A small crank drives a slider through this link, one full turn for each kick, at up to about 900 rpm.

Both pins are upright, 2 mm thick, with a 0.45 mm bevel at the tip. The slider's pin points up and the crank's points down. At the home position they stand 15.5 mm apart. The crank's radius is 7 mm. The link lies between a deck below and the crank's arm above, which are 2.0 mm apart.

In assembly the link is laid on the slider's pin first. The crank then comes down from above, unseen, and its pin may be up to 0.9 mm off. The slider's pin is acetal, the crank's PC-ABS. The motor pushes with 2 N, but a finger on the kicker can put 20 N through the link. It gets no grease. One per robot, 20,000 a year.

The blind meeting with the crank's pin shapes the eyes. Each has a 0.45 mm countersink on the side its pin comes from: below for the slider, above for the crank. With the pin's own bevel and half the play, the pin finds its hole from 0.45 + 0.45 + 0.06 = 0.96 mm off.

The bores are 2.12 mm, so the pins turn freely. The link is 1.8 mm thick, which leaves 0.2 mm between deck and crank.

Strength is no issue. The eyes are 4.1 mm outside, and their two walls together have about 3.4 mm² at the countersink, so 20 N gives 6 MPa. The bar between them is 2.6 mm wide.

Nylon runs dry on both pins' plastics. It is a flat part, so a simple mould does, and each half forms one countersink.

CAD program (build123d, mm):

```python
"""Kicker rod. Each eye is countersunk on the side that its pin comes from, and finds it from 0.95 mm off."""

import math
from build123d import *

EYE_LEAD = 0.45
ROD_L = 15.5
ROD_T = 1.8
KICK_PIN_D = 2
UP = (Align.CENTER, Align.CENTER, Align.MIN)


def tan(degrees):
    return math.tan(math.radians(degrees))


def post(places, start, end, d, draft=0.0, mode=Mode.ADD, on=Plane.XY):
    """Round posts or holes from level start to level end; d is the size at the end, and the start is wider by the draft."""
    wide = d + 2 * abs(end - start) * tan(draft)
    low, high = (wide, d) if end > start else (d, wide)
    with Locations(*[on.location * Pos(x, y, min(start, end)) for x, y in places]):
        if draft:
            Cone(low / 2, high / 2, abs(end - start), align=UP, mode=mode)
        else:
            Cylinder(d / 2, abs(end - start), align=UP, mode=mode)


def hole(places, mouth, bottom, d, draft=0.0, on=Plane.XY):
    post(places, mouth, bottom, d, draft, Mode.SUBTRACT, on)


def lead_in(places, mouth, inward, d, size=0.3, on=Plane.XY):
    """A 45 degree chamfer at the mouth of holes; inward is +1 or -1."""
    hole(places, mouth, mouth + inward * size, d, 45, on)


def block(xs, ys, start, end, draft=0.0, mode=Mode.ADD, on=Plane.XY):
    """A rectangular rib or pocket from level start to level end; xs and ys hold at the start, and it narrows by the draft."""
    with BuildSketch(on.offset(start), mode=Mode.PRIVATE) as outline:
        with Locations((sum(xs) / 2, sum(ys) / 2)):
            Rectangle(abs(xs[1] - xs[0]), abs(ys[1] - ys[0]))
    extrude(outline.sketch, abs(end - start), dir=on.z_dir * (1 if end > start else -1), taper=draft, mode=mode)


eyes, bore = [(0, 0), (0, ROD_L)], KICK_PIN_D + 0.12
with BuildPart() as rod:
    block((-1.3, 1.3), (0, ROD_L), 0, ROD_T)
    post(eyes, 0, ROD_T, KICK_PIN_D + 2.1)
    hole(eyes, 0, ROD_T, bore)
    lead_in(eyes[:1], 0, 1, bore, EYE_LEAD)
    lead_in(eyes[1:], ROD_T, -1, bore, EYE_LEAD)

result = rod.part
```
